This is the half of a wind turbine blade that faces the rotor's axis. It is bonded to an outer half and seats on two arms.

In mm, from the blade's foot and the rotor's axis:
- Chord: at heights 0/400/800 the nose centre is at radius 289/287/247.5, angle 20.7/-21.4/-65.4°, and the chord points to 139.7/89.8/41.2° (parabolas between). Nose radius 5, tail radius 2.5, centres 172.5 apart.
- Outer half: joint face 0.05 outside the chord; 5.2 sockets, narrowing by 3° a side, 8 deep, along 0° at heights 150 and 650, 80 behind the nose centre; the upper one is a slot, 6.2 long toward the lower. Glue needs 0.5.
- Flat tabs, 50 wide: height 233, radius 255, at 12°, facing 18°; height 560, radius 245, at -18°, facing -18°. Two 11.1 sleeves each, 29 apart.
- Only the lower tab has an end notch, 7.5 wide, 4 to 9 below its bolts. Prevent upside-down fitting.
- 130 N m bending at the bolts.
- 9,000 yearly, outdoors.

A glue joint clamped by hand can be squeezed dry, so a narrow lip runs round the outline, 1.3 mm wide at nose and tail. It closes to 0.1 mm from the outer half, and the joint face inside it stands back to leave the glue its 0.5 mm. Measured along the mould's pull, that takes 0.52 mm at mid height, where the helix leans the face by up to 14°, and 0.8 mm at foot and top. There the chord turns up to 50° from square to the pull, and 0.5 mm along the pull would give the glue 0.32 mm, which is 0.18 too little; 0.8 mm gives it 0.51 mm. Two tapered 5 mm pins on the spar locate the halves.

The flank is twisted but the arms' tabs are flat, so two flat pads of 54 × 22 mm rise from it. On the lower pad a nib, 2.5 mm high, stands in that tab's notch. With the blade upside down it would meet the other tab and hold the blade off. The nib's sides lean 20°: the pad faces 18° off the mould's pull, so 2° is left for release.

Pressed SMC gives pads, pins, ribs and skin in one shot, which suits 9,000 a year outdoors. The skin is 2.8 mm thick near the bolts, where the bending peaks, and 1.5 mm from 150 mm away.

The model, in FreeCAD:

```python
"""Blade inner shell."""

import math

import FreeCAD as App
import Part
from FreeCAD import Vector


class Arm:
    def __init__(self, z, angle, reach, skew, way, offset):
        self.z = z
        self.angle = angle
        self.reach = reach
        self.skew = skew
        self.way = way
        self.offset = offset


POLE_H = 500  # height of the mast's top length, which carries the turbine
GENERATOR_Z = POLE_H + 99
BOSS_H = 37.5
CORE_DRAFT = 3
COLUMN_Z = GENERATOR_Z + BOSS_H
COLUMN_H = 216.5
LOWER_ARM_T, UPPER_ARM_T = 3.42, 4.76
BOLT_PITCH = 29
LOWER_ARM = Arm(GENERATOR_Z - BOSS_H - LOWER_ARM_T / 2, 12, 255, 6, -1, 14)
UPPER_ARM = Arm(COLUMN_Z + COLUMN_H + UPPER_ARM_T / 2, -18, 245, 0, 1, 17.5)
ARMS = (LOWER_ARM, UPPER_ARM)
BLADE_Z, BLADE_H = POLE_H - 187, 800
CHORD, NOSE_R, TAIL_R = 180, 5, 2.5
SPAN = CHORD - NOSE_R - TAIL_R  # from the nose's centre to the tail's
STATIONS = (12, 42, 85, 130)  # behind the nose's centre
FLANK = {1: (11, 16, 16.2, 11.8), -1: (11, 15, 13, 7.8)}
BLADE_EDGES = ((0, 0, NOSE_R, {1: 33, -1: 33}), (SPAN, 0, TAIL_R, {1: -16, -1: -7}))
NOSE_RADIUS, NOSE_ANGLE, TWIST = (289, 287, 247.5), (20.7, -21.4, -65.4), (49.7, -0.2, -48.8)
BLADE_SECTIONS = 13
BLADE_END = [(0, 0.12, 3.5), (2, 0.66, 3.2), (6, 1, 0)]  # rounded ends: from the end, share of the thickness, crown
GRIP = 23  # from the pad under the tab to the floor of the nuts' pocket in the outer half
POCKET_L, POCKET_W, POCKET_SHIFT, POCKET_SLOPE, POCKET_CORNER = 65, 21, -2, 40, 2
PAD_L, PAD_W, PAD_H, PAD_SLOPE = 54, 22, 11, 30
NIB_W, NIB_H, NIB_Y, NIB_SLOPE = 4.5, 2.5, -7.6, 20  # on the lower pad; it stands in that tab's notch, so a blade goes on one way up only
SKIN_THIN, SKIN_THICK, SKIN_RUN = 1.5, 2.8, 150
SEAT_SKIN, SHELL_DRAFT = 5, 1
GLUE_LINE, GLUE_LINE_END = 0.52, 0.8  # along the pull, at mid height and at foot and top, where the chord is up to 50° from square to it; the true gap is 0.5 or more
LIP_LINE, LIP_W, LIP_END = 0.1, 1.3, 3  # the shells close on a narrow lip round the outline; lands, spar, ribs and bosses stand back by the glue line
LOCATOR_Z, LOCATOR_BOSS_D, LOCATOR_D, LOCATOR_H = 150, 11, 5, 7  # on the spar, so far from each end, a pin of the inner shell enters the outer one
ROOM_NOSE, ROOM_TAIL, ROOM_FLANK, ROOM_END = 0, 167, (0.115, 0.91), 9  # between the glue lands: behind the nose's centre, the share of the flank at even skin, and from each end
SPAR_U, SPAR_T, SPAR_START, SPAR_REACH = 80, 4, 50, 35  # ribs of both shells meet as a spar
BOLT_BOSS_L, BOLT_BOSS_T, CROSS_RIB_T = 56, 16, 2.5  # and as a solid boss round each pair of bolts, with a rib to nose and tail
DRAIN_D, DRAINS = 3, (30, 135)  # half-round notches through cross ribs and foot, so far behind the nose's centre
LIMITER_HOLE = 11.4


def polar(r, angle, z=0.0):
    return Vector(r * math.cos(math.radians(angle)), r * math.sin(math.radians(angle)), z)


def lean(height, angle):
    return height * math.tan(math.radians(angle))


def frame(origin, x_dir, z_dir):
    return App.Placement(origin, App.Rotation(x_dir, z_dir.cross(x_dir), z_dir, "ZXY"))


def shift(x, y, z):
    return App.Placement(Vector(x, y, z), App.Rotation())


def smooth_loft(wires, solid=True):
    return Part.makeLoft(wires, solid, False, False, 8)


def joined(arcs):
    """A closed outline of arcs with straight lines between them."""
    edges = []
    for arc, following in zip(arcs, arcs[1:] + arcs[:1]):
        edges += [arc, Part.makeLine(arc.Vertexes[-1].Point, following.Vertexes[0].Point)]
    return Part.Wire(edges)


def tangent_arc(start, tangent, end):
    chord = end - start
    rise = chord.cross(tangent).cross(chord).normalize()
    middle = (start + end) * 0.5 + rise * (chord.Length / 2 * math.tan(tangent.getAngle(chord) / 2))
    return Part.Arc(start, middle, end).toShape()


def spline(points, first, last, parameters):
    """The cubic spline that passes the points at the parameters, with the derivatives first and last at its ends."""
    steps = [b - a for a, b in zip(parameters, parameters[1:])]
    chords = [(b - a) * (1 / step) for a, b, step in zip(points, points[1:], steps)]
    slopes = [first, *chords[1:], last]
    inner = range(1, len(points) - 1)
    for _ in range(40):  # until the curvature is continuous at each point
        for i in inner:
            h, k = steps[i - 1], steps[i]
            slopes[i] = ((chords[i - 1] * k + chords[i] * h) * 3 - slopes[i - 1] * k - slopes[i + 1] * h) * (0.5 / (h + k))
    poles = [points[0], points[0] + first * (steps[0] / 3)]
    for i in inner:
        h, k = steps[i - 1], steps[i]
        a = points[i] + slopes[i] * (k / 3)
        b = points[i + 1] - slopes[i + 1] * (k / 3)
        poles.append(a - (b - a) * (h / k))
    poles += [points[-1] - last * (steps[-1] / 3), points[-1]]
    curve = Part.BSplineCurve()
    curve.buildFromPolesMultsKnots(poles, [4] + [1] * len(inner) + [4], [float(t) for t in parameters], False, 3)
    return curve.toShape()


def turned(profile):
    """A body of revolution about Z from its corners: (r, z), or (r, z, radius) where it is rounded."""
    corners = [Vector(corner[0], 0, corner[1]) for corner in profile]
    path = []
    for i, corner in enumerate(profile):
        at = corners[i]
        if len(corner) == 2:
            path.append([at])
            continue
        radius = corner[2]
        before = (corners[i - 1] - at).normalize()
        after = (corners[(i + 1) % len(corners)] - at).normalize()
        half = before.getAngle(after) / 2
        run = radius / math.tan(half)
        middle = (before + after).normalize() * (radius / math.sin(half) - radius)
        path.append([at + before * run, at + middle, at + after * run])
    edges = []
    for here, following in zip(path, path[1:] + path[:1]):
        if len(here) == 3:
            edges.append(Part.Arc(*here).toShape())
        edges.append(Part.makeLine(here[-1], following[0]))
    return Part.Face(Part.Wire(edges)).revolve(Vector(0, 0, 0), Vector(0, 0, 1), 360)


def chord_plane(z):
    """The level plane at z with its origin in the nose's centre, X along the chord and Y toward the rotor's axis."""
    t = z / BLADE_H
    radius, angle, twist = (a * (1 - t) * (1 - 2 * t) + 4 * b * t * (1 - t) + c * t * (2 * t - 1) for a, b, c in (NOSE_RADIUS, NOSE_ANGLE, TWIST))
    return App.Placement(polar(radius, angle, z), App.Rotation(Vector(0, 0, 1), 90 + twist))


def blade_point(z, u, height=0.0, crown=0.0):
    """u behind the nose's centre and height outside the chord; crown arches the section upward."""
    return chord_plane(z + 4 * crown * u * (SPAN - u) / SPAN**2).multVec(Vector(u, -height, 0))


def skin_at(z):
    """The skin swells from each side toward each pair of bolts."""
    away = min(SKIN_RUN, *(abs(z - pad_plane(arm).Base.z) for arm in ARMS))
    return SKIN_THIN + (SKIN_THICK - SKIN_THIN) * math.cos(math.pi / 2 * away / SKIN_RUN) ** 2


def flank(z, side, skin=0.0, share=1.0, crown=0.0):
    """The outer (1) or inner (-1) flank at height z from nose to tail, skin inside the blade's surface."""
    turn = chord_plane(z).Rotation
    along, out = turn.multVec(Vector(1, 0, 0)), turn.multVec(Vector(0, -side, 0))
    arch = Vector(0, 0, 4 * crown / SPAN)
    rise, fall = (lean(share, slopes[side]) for *_, slopes in BLADE_EDGES)
    start, end = (
        blade_point(z, u, height) + (out - along * slope).normalize() * ((r - skin) * share)
        for (u, height, r, _), slope in zip(BLADE_EDGES, (rise, fall))
    )
    points = [start, *(blade_point(z, u, side * (h - skin) * share, crown) for u, h in zip(STATIONS, FLANK[side])), end]
    return spline(points, along + out * rise + arch, along + out * fall - arch, [-NOSE_R / 2, *STATIONS, SPAN])


def airfoil(z, share=1.0, crown=0.0):
    """Nose, outer flank, tail and inner flank at height z."""
    outer, inner = (flank(z, side, 0, share, crown) for side in (1, -1))
    (outer_start, outer_end), (inner_start, inner_end) = ([v.Point for v in edge.Vertexes] for edge in (outer, inner))
    nose = tangent_arc(inner_start, inner.tangentAt(inner.FirstParameter) * -1, outer_start)
    tail = tangent_arc(outer_end, outer.tangentAt(outer.LastParameter), inner_end)
    return [nose, outer, tail, inner]


def levels(first):
    return [first + (BLADE_H - 2 * first) * k / (BLADE_SECTIONS - 1) for k in range(BLADE_SECTIONS)]


def twisted_body():
    """The airfoil lofted up the helix between two rounded ends."""
    foot = [airfoil(z, share, -crown) for z, share, crown in BLADE_END]
    middle = [airfoil(z) for z in levels(BLADE_END[-1][0])]
    top = [airfoil(BLADE_H - z, share, crown) for z, share, crown in reversed(BLADE_END)]
    faces = [face for rows in (foot, middle, top) for face in smooth_loft([Part.Wire(row) for row in rows], False).Faces]
    for nose, outer, tail, inner in (foot[0], top[-1]):
        for arc in (nose, tail):
            start, end = (v.Point for v in arc.Vertexes)
            faces.append(Part.Face(Part.Wire([arc, Part.makeLine(end, start)])))
        faces.append(Part.makeRuledSurface(outer, inner))
    skin = Part.makeCompound(faces)
    skin.sewShape(1e-5)
    return Part.makeSolid(skin)


def beside_seam(side, offset, margin=30):
    """A block on one side of the seam, which follows the chord, shifted along the pull, and leaves nose and tail square to the pull."""
    chords = [[blade_point(z, u) + Vector(offset, 0, 0) for u in (0, SPAN)] for z in levels(-margin)]
    back = side * (max(side * end.x for chord in chords for end in chord) + margin)
    near, far = min(nose.y for nose, _ in chords) - margin, max(tail.y for _, tail in chords) + margin
    sections = []
    for nose, tail in chords:
        z = nose.z
        corners = [Vector(nose.x, near, z), nose, tail, Vector(tail.x, far, z), Vector(back, far, z), Vector(back, near, z)]
        sections.append(Part.makePolygon(corners + corners[:1]))
    return smooth_loft(sections)


def room_section(z, side):
    """The inside of one skin, with a ramp down past the seam at nose and tail."""
    inside = flank(z, side, skin_at(z))
    first, last = (inside.getParameterByLength(share * inside.Length) for share in ROOM_FLANK)
    inside = inside.Curve.toShape(first, last)
    start, end = (v.Point for v in inside.Vertexes)
    nose, tail = (blade_point(z, u, -side) for u in (ROOM_NOSE, ROOM_TAIL))
    return Part.Wire([Part.makeLine(nose, start), inside, Part.makeLine(end, tail), Part.makeLine(tail, nose)])


def spar_section(z, side):
    """The spar stands along the pull. It thickens, and its ends spread, toward the skin."""
    spread = (2 * z - BLADE_H) / (BLADE_H - 2 * SPAR_START)
    corners = ((-SPAR_REACH, -1), (SPAR_REACH, -1), (SPAR_REACH, 1), (-SPAR_REACH, 1))
    points = [blade_point(z + spread * lean(side * x, SHELL_DRAFT), SPAR_U) + Vector(x, s * (SPAR_T / 2 + lean(side * x, SHELL_DRAFT)), 0) for x, s in corners]
    return Part.makePolygon(points + points[:1])


def locator_planes():
    """In the seam, on the spar: Z along the pull, X from one locator toward the other."""
    low, high = (blade_point(z, SPAR_U) for z in (LOCATOR_Z, BLADE_H - LOCATOR_Z))
    return [frame(at, Vector(0, high.y - low.y, high.z - low.z), Vector(1, 0, 0)) for at in (low, high)]


def locator_bosses(side):
    r, flare = LOCATOR_BOSS_D / 2, lean(side * SPAR_REACH, SHELL_DRAFT)
    boss = Part.makeCone(r - flare, r + flare, 2 * SPAR_REACH, Vector(0, 0, -SPAR_REACH))
    return [boss.transformed(plane.toMatrix()) for plane in locator_planes()]


def locator_pins():
    r, taper = LOCATOR_D / 2, lean(LOCATOR_H, CORE_DRAFT)
    pin = turned([(0, -LOCATOR_H), (r + taper, -LOCATOR_H), (r - taper, LOCATOR_H, r / 2), (0, LOCATOR_H)])
    return [pin.transformed(plane.toMatrix()) for plane in locator_planes()]


def glue_bed():
    """What the inner shell's side of the seam stands back, inside the lip."""
    sections = []
    for z in levels(LIP_END):
        nose, tail = (blade_point(z, u) for u in (0, SPAN))
        seam = [nose - Vector(0, NOSE_R - LIP_W, 0), nose, tail, tail + Vector(0, TAIL_R - LIP_W, 0)]
        glue = GLUE_LINE + (GLUE_LINE_END - GLUE_LINE) * (2 * z / BLADE_H - 1) ** 2
        points = [at + Vector(LIP_LINE / 2 - glue, 0, 0) for at in seam] + [at + Vector(glue, 0, 0) for at in reversed(seam)]
        sections.append(Part.makePolygon(points + points[:1]))
    return smooth_loft(sections)


def cross_rib(arm, side, length, thickness):
    """Level, centred between an arm's bolts, and drafted along the pull."""
    middle = frame((pad_plane(arm) * shift(0, 0, GRIP / 2)).Base, Vector(0, 1, 0), Vector(side, 0, 0))
    reach = (length - thickness) / 2
    sections = []
    for x in (-2 * GRIP, 2 * GRIP):
        r = thickness / 2 + lean(x, SHELL_DRAFT)
        sections.append(joined([
            Part.makeCircle(r, Vector(reach, 0, x), Vector(0, 0, 1), 270, 450),
            Part.makeCircle(r, Vector(-reach, 0, x), Vector(0, 0, 1), 90, 270),
        ]))
    return Part.makeLoft(sections, True, True).transformed(middle.toMatrix())


def tab_plane(arm):
    """The outer face of an arm's tab, between its bolts, in the arm's coordinates: Z points into the blade, Y up."""
    return frame(Vector(arm.reach, 0, arm.way * arm.offset), polar(1, 90 + arm.skew), polar(1, arm.skew))


def pad_plane(arm):
    """The same face in the blade's coordinates."""
    return App.Placement(Vector(0, 0, arm.z - BLADE_Z), App.Rotation(Vector(0, 0, 1), arm.angle)) * tab_plane(arm)


def flared(plane, length, width, slope, depth):
    """A pad, the nib or the thick seat behind a pad: a rounded rectangle on the plane that widens by slope over depth."""
    sections = []
    for offset in (0, depth):
        grow = lean(abs(offset), slope)
        r = POCKET_CORNER + grow / 4
        x, y = length / 2 + grow - r, width / 2 + grow - r
        corners = ((x, y, 0), (-x, y, 90), (-x, -y, 180), (x, -y, 270))
        sections.append(joined([Part.makeCircle(r, Vector(cx, cy, offset), Vector(0, 0, 1), a, a + 90) for cx, cy, a in corners]))
    return Part.makeLoft(sections, True, True).transformed(plane.toMatrix())


def pocket_plane(arm, depth=GRIP):
    return pad_plane(arm) * shift(POCKET_SHIFT, 0, depth)


def blade_room(side):
    """The hollow of one shell, between its lands, ribs and bosses."""
    room = smooth_loft([room_section(z, side) for z in levels(0)])
    ends = []
    for z, way in ((ROOM_END, 1), (BLADE_H - ROOM_END, -1)):
        middle = blade_point(z, SPAN / 2)
        ends.append([Vector(x, -BLADE_H, z + way * lean(side * (x - middle.x), SHELL_DRAFT)) for x in (0, BLADE_H / 2)])
    low, high = ends
    between = Part.Face(Part.makePolygon([low[0], low[1], high[1], high[0], low[0]]))
    room = room.common(between.extrude(Vector(0, 2 * BLADE_H, 0)))
    solid = [smooth_loft([spar_section(z, side) for z in levels(SPAR_START)]), *locator_bosses(side)]
    for arm in ARMS:
        seat = pocket_plane(arm, GRIP - SEAT_SKIN if side > 0 else SEAT_SKIN)
        solid.append(flared(seat, POCKET_L + SEAT_SKIN, POCKET_W + SEAT_SKIN, POCKET_SLOPE, side * GRIP))
        solid.append(cross_rib(arm, side, BOLT_BOSS_L, BOLT_BOSS_T))
        solid.append(cross_rib(arm, side, 2 * CHORD, CROSS_RIB_T))
    for body in solid:
        room = room.cut(body)
    return room


def drains():
    """Upright rods in the seam: through both cross ribs on each side of the spar, and through the foot."""
    places = [(pad_plane(arm).Base.z, u) for arm in ARMS for u in DRAINS] + [(ROOM_END / 2, DRAINS[0])]
    ends = [(blade_point(z - ROOM_END, u), blade_point(z + ROOM_END, u)) for z, u in places]
    return [Part.makeCylinder(DRAIN_D / 2, (top - foot).Length).transformed(frame(foot, Vector(1, 0, 0), top - foot).toMatrix()) for foot, top in ends]


def blade_body():
    """The outside, with a pad for each tab."""
    body = twisted_body()
    for arm in ARMS:
        body = body.fuse(flared(pad_plane(arm), PAD_L, PAD_W, PAD_SLOPE, PAD_H))
    return body.fuse(flared(pad_plane(LOWER_ARM) * shift(0, NIB_Y, -NIB_H), NIB_W, NIB_W, NIB_SLOPE, 2 * NIB_H))


side = -1

shell = blade_body().common(beside_seam(side, side * LIP_LINE / 2))
shell = shell.cut(glue_bed())
for pin in locator_pins():
    shell = shell.fuse(pin)
shell = shell.cut(blade_room(side))
for drain in drains():
    shell = shell.cut(drain)
for arm in ARMS:
    for x in (-BOLT_PITCH / 2, BOLT_PITCH / 2):
        hole = Part.makeCylinder(LIMITER_HOLE / 2, 4 * GRIP, Vector(x, 0, -2 * GRIP))
        shell = shell.cut(hole.transformed(pad_plane(arm).toMatrix()))

result = shell
Part.show(result)
```
